Hot fat runs down a loose drip pan that slopes at 2.5 degrees, and must not escape through the 81 mm hole where a spit drive comes up. Measured from the pan's surface at the hole, a fixed 72 mm housing reaches about 16 mm up, a turning hub of 76 mm diameter begins 22 mm up, and a turning skirt of 92 mm outside diameter, which sheds fat from its rim, begins 38 mm up. The skirt is taken away first, and the pan then lifts off over the hub for washing; 150 a year.

What the hole needs is a standing rim, so I cut a ring from 85 x 2 mm round tube in 304 and weld it to the pan. Its 81 mm bore matches the hole, so there is no ledge inside. It passes the 76 mm hub with 2.5 mm to spare all round when the pan is lifted.

The outside diameter matters as much. The skirt above drips from 92 mm, so fat falls 3.5 mm outside the ring and lands on the pan. The height is 16 mm: well above the film of fat on a sloping pan, and about 20 mm short of the turning skirt. The saw cut is square, because the ring stands square to the pan and leans with it; over this height the lean shifts the rim by only 0.7 mm.

The part in OpenSCAD (millimetres):

```openscad
// Pan collar.

$fn = 192;

d = 85;
wall = 2;
height = 16;

eps = 0.01;

module sleeve(bore, d, z0, z1) {
    translate([0, 0, z0])
        difference() {
            cylinder(d = d, h = z1 - z0);
            translate([0, 0, -eps])
                cylinder(d = bore, h = z1 - z0 + 2 * eps);
        }
}

sleeve(d - 2 * wall, d, 0, height);
```
